On a folding golf trolley this piece turns with the mast's shaft, is locked by a bolt at both ends of a 92° turn, and works a link that folds the front.

Sizes are from the shaft's axis, mast folded, seen from the left.

- Shaft: hexagon, 22 mm across flats, aluminium that yields at 276 MPa. It slides through at assembly. Its lower flat faces down and 12.8° forward, with a 4.2 mm spot in its middle.
- Bolt: 10 mm round, comes from straight aft. Its wedge is 7 mm wide at 25 mm radius, with 5° flanks.
- Opening turns the upper side aft.
- Link: 8 mm pin, 31 mm aft and 30 below; its near face is 4.3 mm left of the bolt's mid-plane.
- Open, a frame edge 35 mm forward and 23 below stops it.
- It enters through a slot that leaves 8.4 mm right of that plane.
- Torque: 150 N m.
- Damp. 20,000 a year.

The hard point is the soft shaft. The pressure at its flats' corners is T / (2 L h²), with h = 6.35 mm. An 8 mm plate with its lead-ins grips 7 mm: 266 MPa, almost yield. A boss, 32 mm across and 16 mm long, grips 15 mm: 124 MPa. It stands 4 mm out of both faces, so the bolt pulls in its middle and doesn't tilt it, and it still passes the slot.

Sintered steel gives hexagon, notches and lever in one pressing, in two levels. It is hardened, since the bolt's 150 / 0.0275 = 5.5 kN bears on only about 31 mm² of flank: the round bolt's flanks are 6 to 7 mm wide, not the plate's 8. That is about 175 MPa.

Two notches, 92° apart, have the bolt's 5° flanks and 0.7 mm of spare depth, so wear only lets the bolt sink further. The rim is 30 mm in radius around them, and 24 elsewhere. An M4 set screw goes into the shaft's spot and stops rattle in the 0.04 mm of play.

The model, in OpenSCAD:

```openscad
// Mast crank. Works the fold link, and takes the latch bolt in one notch when folded and in the other when open; a set screw keeps it in the shaft's middle.

$fn = 192;
eps = 0.01;

LEAD_IN = 0.5;
WEDGE = 5;  // the bolt seats on flanks that lock themselves, and goes deeper as they wear
WEDGE_SPARE = 0.7;
MAST_RISE = 12.8;
THROW = [31, -30];  // the link's pin, aft and up from the shaft's axis; the link's front end has the same throw, so the linkage is a parallelogram
MAST_OPEN = 92;
HEX_AF = 22;
HEX_PLAY = 0.04;
CRANK_T = 8;
CRANK_HUB_R = 24;
CRANK_R = 30;
CRANK_NOTCH_R = 25;
CRANK_SCREW_TURN = 270 - MAST_RISE;
CRANK_BOSS_D = 32;  // it stands out of both faces, and spreads the mast's torque along the shaft's flats
CRANK_BOSS_LENGTH = 16;
CRANK_BOSS_FILLET = 1;
LINK_PIN_D = 8;
LATCH_TIP = 7;

throw = norm(THROW);
angle = atan2(THROW[1], THROW[0]);

function polar(r, a) = [r * cos(a), r * sin(a)];

// For a wedge of that width at the radius tip.
module notch(angle, tip, width) {
    floor_r = tip - WEDGE_SPARE;
    half_floor = width / 2 - WEDGE_SPARE * tan(WEDGE);
    half_end = width / 2 + (60 - tip) * tan(WEDGE);
    rotate(angle)
        linear_extrude(CRANK_T + 2, center = true)
            offset(r = 0.5) offset(delta = -0.5)
                polygon([[floor_r, -half_floor], [60, -half_end], [60, half_end], [floor_r, half_floor]]);
}

// The hole of a sintered piece on a shaft, with a lead-in at both faces.
module sized_hexagon(length, land = 0.2) {
    af = HEX_AF + HEX_PLAY;
    rotate(-MAST_RISE) {
        cylinder(r = af / sqrt(3), h = length + 2 * eps, center = true, $fn = 6);
        for (side = [0, 1])
            mirror([0, 0, side])
                translate([0, 0, length / 2 - LEAD_IN])
                    cylinder(
                        r1 = (af + 2 * land) / sqrt(3),
                        r2 = (af + 2 * (land + LEAD_IN + eps)) / sqrt(3),
                        h = LEAD_IN + eps, $fn = 6
                    );
    }
}

module plate() {
    linear_extrude(CRANK_T, center = true) {
        circle(CRANK_HUB_R);
        intersection() {
            circle(CRANK_R);
            polygon([[0, 0], polar(60, angle), [60, 60], polar(60, MAST_OPEN + 34)]);
        }
        rotate(angle)
            offset(r = 7.8) offset(delta = -7.8)
                translate([0, -8]) square([throw + 8, 16]);
    }
}

module boss() {
    r = CRANK_BOSS_D / 2;
    h = CRANK_BOSS_LENGTH / 2;
    f = CRANK_BOSS_FILLET;
    centre = [r + f, CRANK_T / 2 + f];
    rotate_extrude()
        polygon(concat(
            [[0, -h], [r, -h]],
            [for (a = [180:5:270]) [centre[0] + f * cos(a), -centre[1] - f * sin(a)]],
            [for (a = [270:-5:180]) centre + polar(f, a)],
            [[r, h], [0, h]]
        ));
}

module crank_blank() {
    difference() {
        union() {
            plate();
            boss();
        }
        sized_hexagon(CRANK_BOSS_LENGTH);
        translate(THROW) cylinder(d = LINK_PIN_D + 0.2, h = CRANK_T + 2, center = true);
        for (a = [0, MAST_OPEN]) notch(a, CRANK_NOTCH_R, LATCH_TIP);
    }
}

difference() {
    crank_blank();
    rotate(CRANK_SCREW_TURN) rotate([0, 90, 0]) cylinder(d = 4, h = CRANK_R);
}
```
